- Spreads the light of one small white lamp over an oblong window in the nose of a pocket drone, and holds that lamp.
- Datum: the window's centre; the craft's middle lies to one side, "inboard".
- Window: 14.8 × 5.0 mm with round ends, in a curved ABS wall 1.0 mm thick. The lens goes in from behind and must not be pushed out forwards.
- Lamp: 3.0 mm bulb, 4.2 mm long, on a 3.8 mm flange. Its axis points straight ahead, 3.6 mm inboard of the datum and level with it.
- Light knocks on the nose; no other load.
- Quantity: 50,000 a year.

The lens has to scatter light and survive knocks, so I mould it in diffusing polycarbonate. The front fills the window with 0.1 mm of clearance all round and stands 0.3 mm proud, following the nose's curve.

Behind the wall a flange 1.15 mm thick reaches 0.9 mm past the window's edge. It stops the lens from coming out forwards and gives the glue a face that can't be seen.

A tube on the back, 5.3 mm outside, takes the lamp in a 3.06 mm bore. The bore is 4.3 mm deep for a 4.2 mm bulb, so the lamp's flange seats on the tube's end and sets its depth. The lamp then needs only a drop of glue and no bracket.

CAD program (CadQuery, mm):

```python
"""Left lens, drawn where it sits in the craft: x = 0 is the craft's middle, z = 0 the ground under its feet, and the nose points to -y.
The window's centre is at x = 21.6, z = 10.8, and inboard is -x."""

import math
import cadquery as cq

DRAFT = 1.0
WALL = 1.0
FLANK_WALL = 1.2
HALF_WIDTH = 64.5 / 2
NOSE_Y, NOSE_FALL = -66.1, (7.0, 2.0, 24)
TAIL_Y, TAIL_FALL = 70.5, (8.0, 4.4, 20)
CROWN_Z, CROWN_FALL = 29.5, (3.2, 2.6, 10)
RIM_Z = 2.1
NOSE_PROFILE = [(0, 0), (0.2, 6), (0.85, 13), (3.4, 20.2), (7.4, 24.2), (14.2, 26.8), (28, 28.2)]  # (behind the nose, height)
BACK_PROFILE = [(-15, 29.0), (5, 29.45), (27, 29.35)]  # (y, height)
TAIL_PROFILE = [(21.5, 27.9), (11.5, 25.8), (5.2, 22.4), (2, 17), (0.6, 9), (0, 0)]  # (before the tail, height)
SHOULDER_TIGHTENING = 0.3
LAMP_X, LAMP_Z, LAMP_LENGTH, LAMP_HEIGHT, LAMP_PROUD = 21.6, 10.8, 14.8, 5.0, 0.3
LAMP_FLANGE, LAMP_FIT, LENS_WALL = 0.9, 0.1, 1.15
LED_X, LED_Y, LED_D, LED_SOCKET_D = 18.0, -56.4, 3.0, 5.3  # 3 mm leaded lamp


def tan(degrees):
    return math.tan(math.radians(degrees))


def side_profile(t):
    """The (y, z) points of the skin at t, from -1 on the right flank to 1 on the left."""
    nose, tail, crown = (bow * t * t + corner * abs(t) ** power for bow, corner, power in (NOSE_FALL, TAIL_FALL, CROWN_FALL))
    tight = 1 - SHOULDER_TIGHTENING * t ** 8
    points = [(NOSE_Y + nose + d * tight, z) for d, z in NOSE_PROFILE] + BACK_PROFILE + [(TAIL_Y - tail - d * tight, z) for d, z in TAIL_PROFILE]
    return [cq.Vector(0, y, z * (1 - crown / CROWN_Z)) for y, z in points]


def profile_parameters():
    """The curve parameter of each profile point, the same for every section."""
    middle = side_profile(0)
    steps = [math.sqrt((b - a).Length) for a, b in zip(middle, middle[1:])]
    return [sum(steps[:k]) / sum(steps) for k in range(len(middle))]


def profile_curve(points):
    return cq.Edge.makeSpline(points, parameters=profile_parameters())


def skin_points(t, rise):
    """The skin's section at t, standing out by rise."""
    step = math.copysign(0.025, t)
    here, beside = side_profile(t), side_profile(t + step)
    curve, points = profile_curve(here), []
    for p, q, parameter in zip(here, beside, profile_parameters()):
        along = curve.tangentAt(parameter, mode="parameter")
        out = cq.Vector(0, -along.z, along.y)
        slope = out.dot(q - p) / (step * HALF_WIDTH)
        p = p + out * (rise * math.hypot(1, slope))
        points.append(cq.Vector(t * (HALF_WIDTH - (p.z - RIM_Z) * tan(DRAFT)), p.y, p.z))
    return points


def skin(rise=0.0, reach=HALF_WIDTH):
    """The body's outer form, lofted from flank to flank and grown by rise, out to x = reach."""
    shares = (0, 0.2, 0.4, 0.58, 0.73, 0.84, 0.915, 0.965, 1)
    sections = [skin_points(s * reach / HALF_WIDTH, rise) for s in (*(-s for s in shares[:0:-1]), *shares)]
    wires = [cq.Wire.assembleEdges([profile_curve(points), cq.Edge.makeLine(points[-1], points[0])]) for points in sections]
    return cq.Workplane(obj=cq.Solid.makeLoft(wires))


def within(depth):
    """What lies deeper than depth under the skin."""
    return skin(-depth, HALF_WIDTH - FLANK_WALL * depth / WALL)


def lamp_window(more=0.0, back=-56.5):
    """The left lamp's window, drawn along y from ahead of the nose to back."""
    return (
        cq.Workplane("XZ", origin=(LAMP_X, back, LAMP_Z))
        .slot2D(LAMP_LENGTH + 2 * more, LAMP_HEIGHT + 2 * more)
        .extrude(back - NOSE_Y + 3)
    )


def make_left_lens():
    lens = skin(LAMP_PROUD, 30.5).intersect(lamp_window(-LAMP_FIT))
    lens = lens.union(within(WALL + LAMP_FIT).intersect(lamp_window(LAMP_FLANGE)))
    lens = lens.cut(within(WALL + LAMP_FIT + LENS_WALL))
    # the lamp's socket
    socket_plane = cq.Workplane("XZ", origin=(LED_X, LED_Y - 1, LAMP_Z))
    socket = socket_plane.circle(LED_SOCKET_D / 2).extrude(6, taper=-DRAFT)
    lens = lens.union(socket.intersect(within(WALL + LAMP_FIT + LENS_WALL / 2)))
    bore = cq.Workplane("XZ", origin=(LED_X, LED_Y - 1, LAMP_Z)).circle(LED_D / 2 + 0.03).extrude(4.3)
    return lens.cut(bore)


result = make_left_lens()
```
